This is the belt-side half of a robot's elbow housing. It turns on the elbow axis and holds the forearm's roll drive. Datum: where elbow axis and roll axis cross; z runs along the roll axis to the hand.

- Other half: meets it on the plane through the roll axis, square to the elbow axis.
- Arm cheek: inner face 42 mm out. A hollow pivot with a flange of 40 x 4 mm sits in this half's side, with M3 threads on radius 16.5.
- Elbow belt: T5, 10 mm wide, 29.5 to 39.5 mm out, from a 14-tooth pinion; 4.1:1, 8 N m peak.
- Roll bearings: 24 x 5 mm at z = 38 to 43, 26 x 5 mm at z = 70 to 75; thrust both ways.
- Roll motor: 42 mm square behind z = -39, then a 36 mm gearbox to z = -11.5. Its plate, 53 x 35 x 6.35 mm, stands there on edge, 17.5 mm from the roll axis, with M3 threads in the edge at ±23.5 mm. The axis must be true to the bearings.
- Harness: comes in through the other half's pivot and enters the hollow roll shaft by a window at z = 17 to 33 mm. The forearm rolls ±180°, so the harness needs room for slack round the shaft, in both halves.
- 60 a year.

The split runs through the roll axis, so motor, shaft and bearings are laid in complete and the other half closes over them. PETG is printed with the split face on the bed, which sets the belt teeth upright.

The belt ring is part of the housing. A ratio of 4.1 from 14 teeth asks for 58, on a pitch radius of 46.2 mm. At 8 N m the belt pulls 8 / 0.0462 = 173 N. The ring is 12 mm wide for the 10 mm belt, and its outer side, 41 mm out, clears the cheek by 1 mm.

Both bearing seats are milled 0.06 mm tight and 5.2 mm long. On the side between them, a 3 mm wall next to each bearing takes the thrust, one for each direction.

The floor under the motor's plate is milled from the axis of those seats, which sets the motor's height. Across, the plate's screws have 0.8 mm of float in slots, so the motor finds its own place.

The model, in CadQuery:

```python
"""Elbow belt half."""

import math
import cadquery as cq

FORE_OFFSET = 6


def pair(u, v):
    return [(-u, v), (u, v)]


def polar(r, *angles):
    return [(r * math.cos(math.radians(a)), r * math.sin(math.radians(a))) for a in angles]


DIAGONALS = (45, 135, 225, 315)
CENTRE = [(0, 0)]
CLEAR = {3: 3.4, 4: 4.5}
COUNTERBORE = {3: 6.4, 4: 8.4}
BEARINGS = {"6802": (15, 24, 5, 17.9), "6803": (17, 26, 5, 19.9)}  # bore, outside, width, inner ring's rim
NEMA = {17: (42, 31, 22, 5, 24, 4)}  # side, screw square, pilot, shaft, shaft length, corner
T5 = (5, 0.425, 1.25, 3.0, 1.8, 1.0)  # pitch, pitch line over the tips, groove depth, top and bottom width, belt's back
DOWEL_D = 4
DOWEL_DEPTH = 10
TIGHT = -0.03
MOTOR_PLATE = (53, 35, 6.35)
PLATE_FLOAT = 0.8
EDGE_SCREW_X = 23.5
EDGE_SEAT = -MOTOR_PLATE[1] / 2 - 6
PRESS = 0.06
CORE_HALF = 35
PIVOT_FLANGE_D = 40
PIVOT_FLANGE_T = 4
PIVOT_BORE = 19
PIVOT_SCREWS = polar(16.5, *DIAGONALS)
ELBOW_Y, ELBOW_RING_Y, ELBOW_TEETH, ELBOW_R = (-CORE_HALF - FORE_OFFSET, CORE_HALF - FORE_OFFSET), -29, 58, 46
TAIL_END, NOSE_END, FORE_R = -66, 80, 29.5
ELBOW_ROWS = [(TAIL_END, 24.5, -23.5, 24, 4), (-61, 29, -25.5, 26.5, 7), (-52, 32, -26.3, 27.5, 9), (-40, 35, -26.3, 27.5, 8),
              (-28, 40.5, -26.3, 27.5, 5), (-14, 46.5, -26.3, 27.5, 3), (0, 48.5, -26.3, 27.5, 3), (14, 46.5, -26.3, 27.5, 3),
              (28, 40.5, -26.3, 27.5, 6), (42, 34.5, -27.3, 28, 14), (56, 31, -28.5, 28.8, 23), (68, 29.6, -29.3, 29.4, 27),
              (NOSE_END, FORE_R, -FORE_R, FORE_R, 28.5)]  # z, half height, sides, corner radius
LUG_AT, LUG_R, LUG_Y = (-58, -15), 6.5, (-24, 26)
SHELL_SEAT = 18  # heads and nuts of the M3x40 cross screws
ELBOW_SCREWS = [(pair(26.5, -51) + pair(26, 48.5) + [LUG_AT], SHELL_SEAT, 40), (pair(22.5, 70.5), 15.5, 35)]  # places, seats, length
ELBOW_DOWELS, NOSE_LINE, NOSE_RELIEF = [(-23.5, 59.5), (32, -28)], (7.5, 76.2), (55, -24)
MOTOR4_FACE = -39
GEARBOX_D = 36
GEARBOX_LEN = 27.5
GEARBOX_FACE = MOTOR4_FACE + GEARBOX_LEN
ROLL_SEATS = {"6802": (37.8, 43), "6803": (70, 75.2)}  # milled 0.06 tight; the housing between the bearings takes the thrust both ways
ROLL_FLANGE_D = 43
ROLL_HOUSING_D, ROLL_LIP_D, ELBOW_ROOM_Z = 21.5, 22.8, (-18, 35)  # the circlip's lugs sweep 21.5 inside the lip


def across(y):
    """The workplane square to Y, drawn in (x, z); it extrudes towards -Y."""
    return cq.Workplane("XZ", origin=(0, y, 0))


def rod_y(d, start, end, at=CENTRE):
    return across(start).pushPoints(at).circle(d / 2).extrude(start - end)


def rod_z(d, start, end, at=CENTRE):
    return cq.Workplane("XY", origin=(0, 0, start)).pushPoints(at).circle(d / 2).extrude(end - start)


def block(xs, ys, zs):
    size = [abs(b - a) for a, b in (xs, ys, zs)]
    return cq.Workplane("XY").box(*size).translate((sum(xs) / 2, sum(ys) / 2, sum(zs) / 2))


def slots_y(width, travel, start, end, at):
    return across(start).pushPoints(at).slot2D(travel + width, width).extrude(start - end)


def lead_in(d, lead, x, y, z, way):
    """Lead-in chamfer at the mouth of a hole along Y."""
    return cq.Workplane(obj=cq.Solid.makeCone(d / 2 + lead, d / 2, lead, cq.Vector(x, y, z), cq.Vector(0, way, 0)))


def toothed(form, teeth, start, end, hole):
    """A ring of timing-belt teeth."""
    pitch, over, depth, top, bottom = form[:5]
    tip, flare = teeth * pitch / (2 * math.pi) - over, (top - bottom) / 2 / depth * 0.4
    groove = (
        cq.Workplane("XY")
        .polyline([(-depth, bottom / 2), (-depth, -bottom / 2), (0.4, -top / 2 - flare), (0.4, top / 2 + flare)])
        .close()
        .extrude(start - end)
        .val()
    )
    grooves = across(start).polarArray(tip, 0, 360, teeth).eachpoint(lambda loc: groove.moved(loc), True)
    return across(start).circle(tip).circle(hole / 2).extrude(start - end).cut(grooves)


def loft_rows(rows):
    sections = [
        cq.Sketch().rect(2 * half, y1 - y0).vertices().fillet(r).moved(cq.Location(cq.Vector(0, (y0 + y1) / 2, z)))
        for z, half, y0, y1, r in rows
    ]
    wires = [face.outerWire() for section in sections for face in section]
    return cq.Workplane(obj=cq.Solid.makeLoft(wires))


(lug_x, lug_z), (rear, front), floor = LUG_AT, ROLL_SEATS.values(), -MOTOR_PLATE[1] / 2

lug = (
    across(LUG_Y[0])
    .moveTo(-30, lug_z + LUG_R)
    .lineTo(lug_x - LUG_R, lug_z + LUG_R)
    .lineTo(lug_x - LUG_R, lug_z)
    .threePointArc((lug_x - LUG_R * math.sqrt(0.5), lug_z - LUG_R * math.sqrt(0.5)), (lug_x, lug_z - LUG_R))
    .tangentArcPoint((-34, lug_z - 21), relative=False)
    .lineTo(-30, lug_z - 21)
    .close()
    .extrude(LUG_Y[0] - LUG_Y[1])
)
motor_side = NEMA[17][0] + 0.6
motor = (
    cq.Workplane("XY", origin=(0, 0, TAIL_END - 1))
    .rect(motor_side, motor_side)
    .extrude(MOTOR4_FACE - TAIL_END + 1)
    .edges("|Z")
    .chamfer(NEMA[17][5] - 0.5)
)
# the motor's plate, and the harness's slack
room = rod_y(2 * (ELBOW_R - 6), floor, 19).intersect(block((-ELBOW_R, ELBOW_R), (floor - 1, 20), ELBOW_ROOM_Z))

half = (
    loft_rows(ELBOW_ROWS)
    .union(rod_y(2 * ELBOW_R - 4, *ELBOW_Y))
    .union(lug)
    .cut(rod_z(8, lug_z - 25, lug_z - 2, [(lug_x + 14, 0)]))
    .cut(motor)
    .cut(rod_z(GEARBOX_D + 1.5, MOTOR4_FACE, GEARBOX_FACE))
    .cut(room)
    .cut(block((-18, 18), (-11, 14.5), (rear[1] + 3, front[0] - 3)))
    .cut(rod_z(ROLL_HOUSING_D, rear[1], front[0]))
    .cut(rod_z(ROLL_LIP_D, ELBOW_ROOM_Z[1], rear[0]))
    .cut(rod_z(ROLL_LIP_D, front[1], NOSE_END))
)
for number, ends in ROLL_SEATS.items():
    half = half.cut(rod_z(BEARINGS[number][1] - PRESS, *ends))
half = (
    half.cut(rod_z(ROLL_FLANGE_D - 1, NOSE_END, NOSE_END - 2.6))
    .cut(across(-26.5).polyline([(3, 59), (3, 72), (-12, 72)]).close().extrude(6))
    .cut(block((-NOSE_LINE[0], NOSE_LINE[0]), (-32, -FORE_R + 1.6), (NOSE_LINE[1] - 0.5, NOSE_LINE[1] + 0.5)))
    .intersect(block((-100, 100), (-60, 0), (-100, 100)))
)

# the nose is cut back beside the toothed ring
relief = (
    across(ELBOW_Y[0])
    .circle(NOSE_RELIEF[0])
    .circle(ELBOW_R - 1)
    .extrude(ELBOW_Y[0] - NOSE_RELIEF[1])
    .intersect(block((-2 * ELBOW_R, 2 * ELBOW_R), (ELBOW_Y[0] - 1, NOSE_RELIEF[1] + 1), (0, 2 * ELBOW_R)))
)
half = half.cut(relief)

# recess for the pivot's flange, with its screws from inside
face = ELBOW_Y[0]
pivot_seat = face + 8 + 0.2
half = (
    half.cut(rod_y(PIVOT_FLANGE_D + 0.2, face, face + PIVOT_FLANGE_T))
    .cut(lead_in(PIVOT_FLANGE_D + 0.2, 0.5, 0, face, 0, 1))
    .cut(rod_y(PIVOT_BORE, face, floor))
    .cut(rod_y(COUNTERBORE[3], floor + 1, pivot_seat, PIVOT_SCREWS))
    .cut(rod_y(CLEAR[3], pivot_seat, face, PIVOT_SCREWS))
)

# in front of the motor's plate the floor is sunk
hollow = rod_y(2 * (ELBOW_R - 7), 0, ELBOW_RING_Y - 1).intersect(
    block((-ELBOW_R, ELBOW_R), (ELBOW_RING_Y - 2, 1), (-2, ELBOW_ROOM_Z[1] - 1))
)
half = half.cut(hollow)

edge_screws = pair(EDGE_SCREW_X, GEARBOX_FACE + MOTOR_PLATE[2] / 2)
half = half.cut(slots_y(5.8, PLATE_FLOAT, ELBOW_Y[0], EDGE_SEAT, edge_screws))
half = half.cut(slots_y(CLEAR[3], PLATE_FLOAT, EDGE_SEAT, 0, edge_screws))

half = half.cut(rod_y(DOWEL_D + TIGHT, 0, -DOWEL_DEPTH, ELBOW_DOWELS))
for x, z in ELBOW_DOWELS:
    half = half.cut(lead_in(DOWEL_D + TIGHT, 0.3, x, 0, z, -1))

for places, seat, _ in ELBOW_SCREWS:
    half = half.cut(rod_y(COUNTERBORE[3], -32, -seat, places)).cut(rod_y(CLEAR[3], -seat, 0, places))

result = half.union(toothed(T5, ELBOW_TEETH, ELBOW_RING_Y, ELBOW_Y[0], hole=2 * ELBOW_R - 6))
```
